Two of these walls, 3,000 a year, hold a quadcopter's 8 g pilot camera between a floor at z = 8 and a roof at z = 36 mm above the ground, with y measured from the craft's centre and the nose toward minus y. Floor and roof each have slots 5.1 mm long, 2.16 wide and 2.5 deep centred at y = -65 and -41; a soft camera insert pushes in by hand with a 12.4 mm boss at (y -64.7, z 22.6) and a 2.8 mm peg at (-55.5, 22.3). A 5 mm post ends at y = -70.5 just ahead of the wall, the camera pulls with less than 1 N in flight but takes knocks in crashes, and the wall must not rattle.

Flight loads are tiny, so the slot sets the thickness: 2 mm phenolic laminate, routed flat.

Tabs 5 mm long enter the slots by 2.2 mm and stay below the far faces. The shoulders beside them stand 28.1 mm apart, 0.1 more than the gap, so floor and roof pinch the wall when they are screwed down and it can't rattle. Small round reliefs at the tab roots let the shoulders seat, and the tab corners are chamfered to find the slots.

The boss hole is 12.2 mm and the peg hole 2.6, each 0.2 under the soft insert, which grips without glue. The wall stops at y = -70.3 to clear the post, so the boss hole breaks out through the front edge in a mouth about 4.8 mm wide. It still wraps well over half the boss. An arch below and a notch at the rear take out spare material.

CAD program (CadQuery, mm):

```python
"""Side plate."""

import cadquery as cq

ARM_T = 6
SKID_H = 5.5
BOTTOM_T = 2.5
MIDDLE_T = 2
BAY_H = 20
Z_ARM = SKID_H + BOTTOM_T
Z_MIDDLE = Z_ARM + ARM_T
Z_DECK = Z_MIDDLE + MIDDLE_T
Z_TOP = Z_DECK + BAY_H
EDGE = 0.3
SQUEEZE = 0.1
NIP = 0.05  # at each end of what stands between the plates, so that the post screws clamp it
SIDE_T = 2
SIDE_FRONT = -70.3
SIDE_REAR = -35
SIDE_TABS = [(-67.5, -62.5), (-43.5, -38.5)]
TAB_H = 2.2
TAB_LEAD = 0.6
BOSS_AT = (-64.7, 22.6)
BOSS_D = 12.4
PEG_AT, PEG_D = (-55.5, 22.3), 2.8


def rounded(corners):
    """A polygon of (x, y, corner radius)."""
    points = [c[:2] for c in corners]
    shape = cq.Sketch().polygon(points + points[:1])
    for x, y, r in corners:
        if r:
            shape = shape.reset().vertices(cq.selectors.NearestToPointSelector((x, y, 0))).fillet(r)
    return shape.reset()


def make_side_plate():
    """Drawn flat: its x is the craft's y, its y the craft's z."""
    middle, low, high = (Z_ARM + Z_TOP) / 2, Z_ARM - NIP, Z_TOP + NIP
    outline = rounded([(SIDE_FRONT, low, 0.5), (-60, low, 0.3), (-57, low + 5.5, 5), (-48.5, low + 5.5, 5), (-46, low, 0.3), (SIDE_REAR, low, 0.5), (SIDE_REAR, Z_ARM + 4.5, 1),
                       (-49.5, middle, 3.5), (SIDE_REAR, Z_TOP - 4, 1), (SIDE_REAR, high, 0.5), (-48, high, 0.5), (-53, Z_TOP - 2.4, 4), (-58, high, 0.5), (SIDE_FRONT, high, 0.5)])
    plate = cq.Workplane("XY").placeSketch(outline).extrude(SIDE_T)

    for y0, y1 in SIDE_TABS:
        tabs = (
            cq.Workplane("XY")
            .pushPoints([((y0 + y1) / 2, Z_ARM), ((y0 + y1) / 2, Z_TOP)])
            .rect(y1 - y0, 2 * TAB_H)
            .extrude(SIDE_T)
            .edges("|Z")
            .chamfer(TAB_LEAD)
        )
        # reliefs, so that the shoulders seat
        reliefs = (
            cq.Workplane("XY")
            .pushPoints([(y, z) for y in (y0 - 0.8, y1 + 0.8) for z in (low, high)])
            .circle(0.8)
            .extrude(SIDE_T)
        )
        plate = plate.union(tabs).cut(reliefs)

    plate = plate.cut(cq.Workplane("XY").moveTo(*BOSS_AT).circle(BOSS_D / 2 - SQUEEZE).extrude(SIDE_T))
    plate = plate.cut(cq.Workplane("XY").moveTo(*PEG_AT).circle(PEG_D / 2 - SQUEEZE).extrude(SIDE_T))

    x, y = PEG_AT
    peg_mouths = cq.selectors.BoxSelector((x - 0.1, y - 0.1, -0.1), (x + 0.1, y + 0.1, SIDE_T + 0.1))
    return plate.edges(peg_mouths).chamfer(EDGE)


result = make_side_plate()
```
